To rinse the filters of a robot vacuum, its owner opens this lid on top of the dust chamber. Heights are from the chamber's rim; distances run rearwards from the outside of its front wall. The chamber is 140 mm wide inside, its front wall is 2 mm thick, and the hinge axis is at 50.8 mm, at rim height, with 1.7 mm holes in both side walls for pins 1.5 × 8 mm. The filter's foam rim stands 1 mm proud and must be pressed down; its frame ends 2.5 mm below the rim and its pleats end 8.7 mm below the rim. The air leaves for the fan through a gap in the front wall's top edge, 8 mm deep, from 32 mm right to 58 mm left of centre; a foam gasket in the robot presses round it and on the lid's front edge, where it reaches from 1.5 mm below the rim to 2.5 mm above. On the front wall's outside, 65.5 mm either side of centre, is a catch rib 3.6 mm wide and 1.1 mm proud that ends 11 mm below the rim. Sprung contact pins slide over the lid from the front, 26 to 46 mm right of centre. In the robot only 2.2 mm is free above the rim near the sides. Suction is up to 5 kPa. Quantity: 60,000 a year.

The lid needs springy catches and a stiff plate in one piece, and moulded ABS gives both.

The plate is 2 mm thick. It lies on the front wall either side of the air outlet and, at the rear, hangs only on the two pins. Suction pulls it down onto the foam rim. At 5 kPa the rear half of the load, 0.12 N/mm, would bend the plate and its roll by about 8 mm over 140 mm if the filter did not stop them; but the roll reaches 1.95 mm below the rim, so after 0.55 mm it lands on the filter's frame with the foam pinched between, and the seal only gets tighter. At the front the plate alone would be too limp: its edge would sag by up to 3 mm over the 90 mm outlet, where no foam rim lies under it, and only 0.5 mm of the edge would stay on the robot's gasket. A rib across its underside at 9 mm, 1.4 mm thick and 130 mm long, cuts the sag there to about 0.7 mm, which keeps the whole edge on the gasket. It is only 4 mm deep, so that the air still gets out through the 4.7 mm between it and the pleats. Four ribs that run from front to rear reach down to the pleats and keep the filter from lifting.

A 3.9 mm roll along the rear edge holds the pins, pressed in from both ends.

At the front, two loops hang over the catch ribs. Each is 8.4 mm wide and 1.4 mm thick, with a 4.4 mm window whose lower bar snaps under the rib. It has to spring out by about 0.75 mm over 11 mm, a strain of 1.3 %. The loop's end flares outwards, so a fingernail can lift it.

A ramp in the front edge raises the contact pins as the lid slides under them.

The part in build123d (millimetres):

```python
"""Filter lid. The origin is on the floor under the robot's centre, with +x to its left and +y rearwards:
the chamber's rim is at z = 72, and the outside of its front wall at y = 28."""

import math
from build123d import *

ADD, CUT, KEEP = Mode.ADD, Mode.SUBTRACT, Mode.INTERSECT
SIDES = (1, -1)  # left, right


def pairs(*places):
    """Each place on the left and on the right."""
    return [(side * x, y) for x, y in places for side in SIDES]


WALL = 2
DRAFT = 0.6
PLAY = 0.2
PIN_PRESS = 0.025
FLOOR_Z = 10
FLOOR_TOP = FLOOR_Z + WALL
BOX_X = 72
BOX_Y = 28
BOX_Z = (FLOOR_TOP, 72)
FILTER_Z = 50
HEPA_Z = (FILTER_Z + WALL + 3.3, 63.3, 69.5)
BOX_LID_AXIS = (78.8, BOX_Z[1])
CATCH_X = 65.5
CATCH_WIDE = 8.4
CATCH_Y = (26.4, 27.8)
CATCH_Z = 61
CATCH_RIB = (3.6, 1.1)
BOX_PADS = (-36, 136)


def rect(x0, x1, y0, y1, r=0):
    with BuildSketch() as outline:
        with Locations(((x0 + x1) / 2, (y0 + y1) / 2)):
            RectangleRounded(abs(x1 - x0), abs(y1 - y0), r) if r else Rectangle(abs(x1 - x0), abs(y1 - y0))
    return outline.sketch


def tiles(size, *places, r=0):
    with BuildSketch() as outline:
        with Locations(*(places or [(0, 0)])):
            RectangleRounded(*size, r) if r else Rectangle(*size)
    return outline.sketch


def poly(*points):
    """A polygon; a third number rounds that corner."""
    corners = [point[:2] for point in points]
    turning = sum(a[0] * b[1] - a[1] * b[0] for a, b in zip(corners, corners[1:] + corners[:1]))
    with BuildSketch() as outline:
        Polygon(*(corners if turning > 0 else corners[::-1]), align=None)
        for x, y, r in (point for point in points if len(point) == 3):
            fillet(outline.vertices().sort_by_distance((x, y))[0], r)
    return outline.sketch


PLANES = {"z": (Plane.XY, 1), "x": (Plane.YZ, 1), "y": (Plane.XZ, -1)}


def slab(outline, start, end, mode=ADD, along="z", draft=0):
    """An extrusion."""
    plane, sense = PLANES[along]
    way = plane.z_dir * sense * math.copysign(1, end - start)
    extrude(plane.offset(sense * start) * outline, amount=abs(end - start), dir=way, taper=draft, mode=mode)


def pad(outline, root, tip, mode=ADD, along="z", draft=DRAFT, r=0):
    """An extrusion that narrows from its root by the draft; r rounds its tip."""
    if r:
        with BuildPart() as body:
            slab(outline, root, tip, ADD, along, draft)
            fillet(body.edges().group_by({"x": Axis.X, "y": Axis.Y, "z": Axis.Z}[along])[-1 if tip > root else 0], r)
        add(body.part, mode=mode)
    else:
        slab(outline, root, tip, mode, along, draft)


def turned(profile, places=((0, 0),), mode=ADD, along="z", arc=(0, 360)):
    """A profile of (radius, level) revolved at each place."""
    plane, sense = PLANES[along]
    with BuildPart() as body:
        revolve(Plane.XZ.rotated((0, 0, arc[0])) * poly(*((r, sense * level, *corner) for r, level, *corner in profile)), Axis.Z, arc[1] - arc[0])
    with Locations(*(plane.location * Pos(*at) for at in places)):
        add(body.part, mode=mode)


def rods(d, places, start, end, mode=ADD, along="z"):
    turned([(0, start), (d / 2, start), (d / 2, end), (0, end)], places, mode, along)


def plunger_ramp(y):
    """The lead-in that lifts the spring pins as the box slides under them."""
    top = BOX_Z[1] + WALL
    return poly((y, top - 1.1), (y + 3, top), (y, top))


def catch_windows():
    with BuildPart() as windows:
        pad(Sketch() + [rect(x - CATCH_RIB[0] / 2 - 0.4, x + CATCH_RIB[0] / 2 + 0.4, CATCH_Y[0] - 2, BOX_Y + 0.3) for x, _ in pairs((CATCH_X, 0))], BOX_Z[1] + WALL, CATCH_Z - 0.05)
    return windows.part


half, (y, z), (front, back) = BOX_X - WALL - PLAY, BOX_LID_AXIS, CATCH_Y
with BuildPart() as loops:  # a fingernail lifts each by its flared end
    slab(poly((BOX_Y + 1, z + WALL), (front, z + WALL), (front - 0.15, CATCH_Z - 1), (front - 0.5, CATCH_Z - 2), (front - 0.5, CATCH_Z - 3.4), (back - 0.8, CATCH_Z - 3.4), (back - 0.15, CATCH_Z - 1),
              (back, z), (BOX_Y + 1, z)), -half, half, along="x")
    pad(tiles((CATCH_WIDE, 8), *pairs((CATCH_X, BOX_Y))), z + WALL, CATCH_Z - 4, KEEP)
with BuildPart() as lid:
    slab(rect(-half, half, BOX_Y + 0.1, y) - tiles((2.8, 2.4), *pairs((half, y))), z, z + WALL)  # notched to clear the chamber's corners
    rods(2 * WALL - 0.1, [BOX_LID_AXIS], 1.4 - half, half - 1.4, along="x")
    pad(tiles((1.4, 26), *pairs((20, 52), (62, 52))), z + 1, HEPA_Z[1])
    pad(tiles((130, 1.4), (0, BOX_Y + 9)), z + 1, z - 4)  # stiffens the front edge over the air outlet; the air passes under it
    add(loops.part)
    add(catch_windows(), mode=CUT)
    slab(plunger_ramp(BOX_Y + 0.1), BOX_PADS[0] - 10, BOX_PADS[0] + 10, CUT, "x")
    for side in SIDES:
        rods(1.5 - PIN_PRESS, [BOX_LID_AXIS], side * half, side * (half - 6.2), CUT, "x")

result = lid.part
```
